A small plastic roller guides a steel dust band inside a sliding aluminium table, and needs an axle that goes in from the front and comes out again for service.
- Table 43 mm wide; positions across it from its middle. The roller sits in a channel from -6.8 to +6.8.
- Front wall: a 5 mm hole, with an 8 mm counterbore from the face at -21.5 to -18.
- Back wall: tapped M4 right through, from +6.8 to +21.5.
- Roller: 13 mm long, 5.1 mm bore, free to turn.
- Nothing may stand out of the table's sides.
- Load: the band's spring force, a few newtons, with the roller turning at up to 1,000 mm/s at its rim.
- 2,000 a year.

The load is tiny, so fit and access settle the shape. One turned pin in 303 does it: this grade cuts freely and doesn't rust under the roller.

The journal is 4.95 mm, which passes the 5 mm hole and leaves the roller 0.15 mm of play. At its inner end it steps down to an M4 thread 8 mm long, and the step seats on the back wall. A relief 1.5 mm long and 3 mm in diameter lets the step seat fully.

The journal is 25 mm long, so the head stops 0.2 mm short of the counterbore's floor. The screw therefore tightens on the back wall alone and never squeezes the channel shut. The head is 7 by 3 mm and ends 0.3 mm below the table's side. It has a 3 mm hexagon socket, 2 mm deep.

Nothing in the shape stops the thread from working loose as the roller turns back and forth, and half a turn moves the head out by 0.35 mm, past the table's side. So the thread goes in with a medium-strength thread locker, which the key still undoes for service.

CAD program (CadQuery, mm):

```python
"""Roller shaft."""

from math import cos, radians, tan
import cadquery as cq

PLAY = 0.05  # between machined faces
LEAD_IN = 0.4
DRILL_POINT = 140
M4 = (4, 0.7)
SHAFT_HEAD_D = 7
SHAFT_HEAD_HEIGHT = 3
SHAFT_SOCKET, SHAFT_SOCKET_DEPTH = 3, 2
SHAFT_D, SHAFT_LENGTH, SHAFT_THREAD_LENGTH, SHAFT_RELIEF_D, SHAFT_RELIEF = 5, 25, 8, 3, 1.5


def point_length(d, angle=DRILL_POINT):
    return d / 2 / tan(radians(angle / 2))


def hex_socket(top, flats, depth):
    """A key's socket, down from the height top."""
    return cq.Workplane("XY", origin=(0, 0, top)).polygon(6, flats / cos(radians(30))).extrude(-depth)


def shaft_profile():
    """(radius, z) from the threaded tip to the top of the head; the shoulder lies at z = 0."""
    thread, journal, head, top = M4[0] / 2, (SHAFT_D - PLAY) / 2, SHAFT_HEAD_D / 2, SHAFT_LENGTH + SHAFT_HEAD_HEIGHT
    relief = SHAFT_RELIEF_D / 2
    return [(relief, -SHAFT_THREAD_LENGTH), (thread, thread - relief - SHAFT_THREAD_LENGTH),
            (thread, -SHAFT_RELIEF), (relief, -SHAFT_RELIEF), (relief, 0), (journal, 0),
            (journal, SHAFT_LENGTH), (head, SHAFT_LENGTH), (head, top - LEAD_IN), (head - LEAD_IN, top)]


top = SHAFT_LENGTH + SHAFT_HEAD_HEIGHT
drill_d = SHAFT_SOCKET - 2 * PLAY
drill_floor = top - SHAFT_SOCKET_DEPTH - LEAD_IN

drill = (
    cq.Workplane("XZ")
    .polyline([(0, top), (drill_d / 2, top), (drill_d / 2, drill_floor), (0, drill_floor - point_length(drill_d))])
    .close()
    .revolve(360, (0, 0, 0), (0, 1, 0))
)

shaft = (
    cq.Workplane("XZ")
    .polyline([(0, -SHAFT_THREAD_LENGTH), *shaft_profile(), (0, top)])
    .close()
    .revolve(360, (0, 0, 0), (0, 1, 0))
    .cut(drill)
    .cut(hex_socket(top, SHAFT_SOCKET, SHAFT_SOCKET_DEPTH))
)

result = shaft
```
